A small air cylinder needs an end stop for its inward stroke, so that the piston does not strike metal. Take the body's rear shoulder as datum, where the 20 mm bore steps out to a 22 mm seat. The flat rear cover lies 1.0 mm behind the shoulder. The piston's end face, a flat ring from 12 to 19 mm across, must come to rest 1.0 mm in front of it.

The piston arrives at 100 mm/s and then presses with up to 113 N. Air for the next stroke enters through a 2.5 mm drilling in the bore's wall at the shoulder and has to reach the piston's face at once. The space sees greased, slightly oily air at up to 1 MPa. There is no access after assembly, so it must stay put without attention. We need 3,000 a year.

The 1.0 mm gap between shoulder and cover can hold the part by itself, so I give it a rim 21.8 mm across and 0.9 mm thick. It lies trapped with 0.1 mm of play and needs no glue or screw.

On the rim stands a ring, 16 mm outside and 12 mm inside, that brings the total height to 2 mm and meets the piston. It leaves a 2 mm wide channel to the bore's wall for the incoming air. Four notches, 2 mm wide and 0.6 mm deep, carry that air across the ring to the piston's middle. About 72 mm² of contact remains, so 113 N gives 1.6 MPa, which acetal bears easily.

It is injection moulded. The gate sits on a flat cut 0.6 mm into the rim, so its vestige stays clear of the seat. A 0.5 mm radius joins ring and rim.

CAD program (FreeCAD, mm):

```python
"""Cushion. Its rim lies trapped between the body's shoulder and the rear cover; four notches let the air under the piston.

Z = 0 is the rim's rear face, which lies on the rear cover, 1.0 mm behind the body's shoulder; Z points toward the piston."""

import FreeCAD as App
import Part
from FreeCAD import Vector

LEAD_IN = 0.5
REAR_SEAT_D = 22
CUSHION_D = 16
CUSHION_BORE = 12
CUSHION_T = 2
CUSHION_RIM = 1
CUSHION_PLAY = 0.1
CUSHION_FLAT = 0.6  # a flat on the rim keeps the gate's vestige off the body

notch_w, notch_depth = 2, 0.6
rim_t = CUSHION_RIM - CUSHION_PLAY

cushion = Part.makeCylinder(CUSHION_D / 2, CUSHION_T)
cushion = cushion.fuse(Part.makeCylinder(REAR_SEAT_D / 2 - CUSHION_PLAY, rim_t))
cushion = cushion.cut(Part.makeCylinder(CUSHION_BORE / 2, CUSHION_T)).removeSplitter()

# the corner between the rim and the raised ring
corner = [
    e for e in cushion.Edges
    if isinstance(e.Curve, Part.Circle)
    and abs(e.Curve.Radius - CUSHION_D / 2) < 1e-4
    and abs(e.Curve.Center.z - rim_t) < 1e-4
]
cushion = cushion.makeFillet(LEAD_IN, corner)

notch = Part.makeBox(
    CUSHION_D / 2, notch_w, 2 * notch_depth,
    Vector(CUSHION_D / 4, -notch_w / 2, CUSHION_T - notch_depth),
)
notches = [notch.rotated(Vector(0, 0, 0), Vector(0, 0, 1), angle) for angle in (45, 135, 225, 315)]
cushion = cushion.cut(notches)

flat_x = REAR_SEAT_D / 2 - CUSHION_PLAY - CUSHION_FLAT
cushion = cushion.cut(Part.makeBox(REAR_SEAT_D, REAR_SEAT_D, CUSHION_T, Vector(flat_x, -REAR_SEAT_D / 2, 0)))

result = cushion
Part.show(result)
```
